Cables and hoses run through the middle of a gearhead and need shielding from fast gears and grease. The shield turns with the output. Heights z run toward the motor; the output face is at z −9.
- Bundle: 40 mm diameter, fed in from the output side.
- Carrier: 88 mm recess with its floor at z 4, then a 64 mm bore to z 29; four M4 threads on 38 mm radius at 45° to the axes. The load's spigot fills the recess to z −3.
- O-ring 60 × 2.5 in the 64 mm bore.
- A gear with a 56 mm bore turns round it at up to about 800 rpm.
- Lip seal, 55 mm, at z 119 to 127; the housing ends at z 142.
- Removable from the output side.
- 1,000 a year.

Seal and gear between them set the outside at 55 mm, with 0.5 mm to the gear all round. The tube is turned from thick C45 tube. The seal track is induction hardened and ground in one holding with the pilot, so that it runs true under the lip.

The bore is 51 mm at z 27, for a 2 mm wall, and tapers to 49 mm at z 72. The seal's lead-in tapers the end to 51.3 mm outside, and a 51 mm bore would leave only 0.15 mm there; 49 mm leaves 1.15 mm, or 0.65 mm at the chamfered tip.

At the output end a funnel opens to 60 mm, so cables don't catch on an edge. An 86 × 4 mm flange sits on the recess floor, low enough for button heads to clear the load's spigot. The O-ring groove is in the 64 mm pilot just behind it. Two M4 threads in the flange jack the tube out.

The part in OpenSCAD (millimetres):

```openscad
// Centre tube.

$fn = 192;
eps = 0.01;

LEAD = 0.5;
SLIP = 0.04;
CLEAR_M4 = 4.5;
TUBE_SEAL = [55, 70, 8];  // DIN 3760 form A
TUBE_LEAD = [51.3, 5];
TUBE_RING = [60, 2.5];
LOCK_WASHER = [8.1, 12.7, 2];  // bore, outside, thickness; under the heads of the M8 bolts in the gearhead's case, on the output side
CASE_Z0 = 3;
BOLT_D = 8;
HEAD_ROOM = 2;  // those heads are 8 high, and the output face stands 2 beyond them
OUTPUT_Z = CASE_Z0 - LOCK_WASHER[2] - BOLT_D - HEAD_ROOM;
BOSS_Z = 142;
RECESS_DEPTH = 13;
RECESS_Z = OUTPUT_Z + RECESS_DEPTH;
TUBE_PILOT_D = 64;
TUBE_BORE_D = 51;
TUBE_D = TUBE_SEAL[0];
TUBE_END_Z = BOSS_Z - 1;
TUBE_NOSE_BORE_D = 49;  // narrower at the nose, which needs wall for the seal's lead-in
TUBE_NOSE_Z = 72;
TUBE_FLANGE_D = 86;
TUBE_FLANGE_T = 4;
TUBE_PILOT_Z = 27;
TUBE_MOUTH_D = 60;  // funnel for the cables
TUBE_MOUTH_Z = 27;
TUBE_GROOVE_Z = RECESS_Z + 3.5;
TUBE_GROOVE_W = 3.15;
TUBE_SCREW_R = 38;
TUBE_SCREW_ANGLES = [45, 135, 225, 315];
TUBE_JACK_ANGLES = [0, 180];

function toward(a, b, distance) = a + (b - a) * distance / norm(b - a);

// The corners of a section as plain points, each chamfer as two.
function chamfered(corners) =
    let (n = len(corners))
    [for (k = [0 : n - 1])
        let (c = corners[k], p = [c[0], c[1]])
        each (len(c) < 3
            ? [p]
            : [for (j = [k + n - 1, k + 1])
                let (q = corners[j % n])
                toward(p, [q[0], q[1]], c[2])])];

TUBE_Z0 = RECESS_Z - TUBE_FLANGE_T;
TUBE_PILOT_R = (TUBE_PILOT_D - SLIP) / 2;
TUBE_OUTSIDE = [
    [TUBE_FLANGE_D / 2, TUBE_Z0, LEAD],
    [TUBE_FLANGE_D / 2, RECESS_Z, LEAD],
    [TUBE_PILOT_R, RECESS_Z],
    [TUBE_PILOT_R, TUBE_PILOT_Z, 1],
    [TUBE_D / 2, TUBE_PILOT_Z],
    [TUBE_D / 2, TUBE_END_Z - TUBE_LEAD[1]],
    [TUBE_LEAD[0] / 2, TUBE_END_Z]
];
// from the nose back to the mouth
TUBE_INSIDE = [
    [TUBE_NOSE_BORE_D / 2, TUBE_END_Z, LEAD],
    [TUBE_NOSE_BORE_D / 2, TUBE_NOSE_Z],
    [TUBE_BORE_D / 2, TUBE_MOUTH_Z],
    [TUBE_MOUTH_D / 2, TUBE_Z0, 0.8]
];

module ring_groove() {
    translate([0, 0, TUBE_GROOVE_Z])
        linear_extrude(TUBE_GROOVE_W)
            difference() {
                circle(r = TUBE_PILOT_D);
                circle(d = TUBE_RING[0]);
            }
}

module flange_holes(d, angles) {
    for (a = angles)
        rotate([0, 0, a])
            translate([TUBE_SCREW_R, 0, TUBE_Z0 - eps])
                cylinder(d = d, h = TUBE_FLANGE_T + 2 * eps);
}

difference() {
    rotate_extrude()
        polygon(chamfered(concat(TUBE_OUTSIDE, TUBE_INSIDE)));
    ring_groove();
    flange_holes(CLEAR_M4, TUBE_SCREW_ANGLES);
    flange_holes(4, TUBE_JACK_ANGLES);  // M4, to jack the tube out
}
```
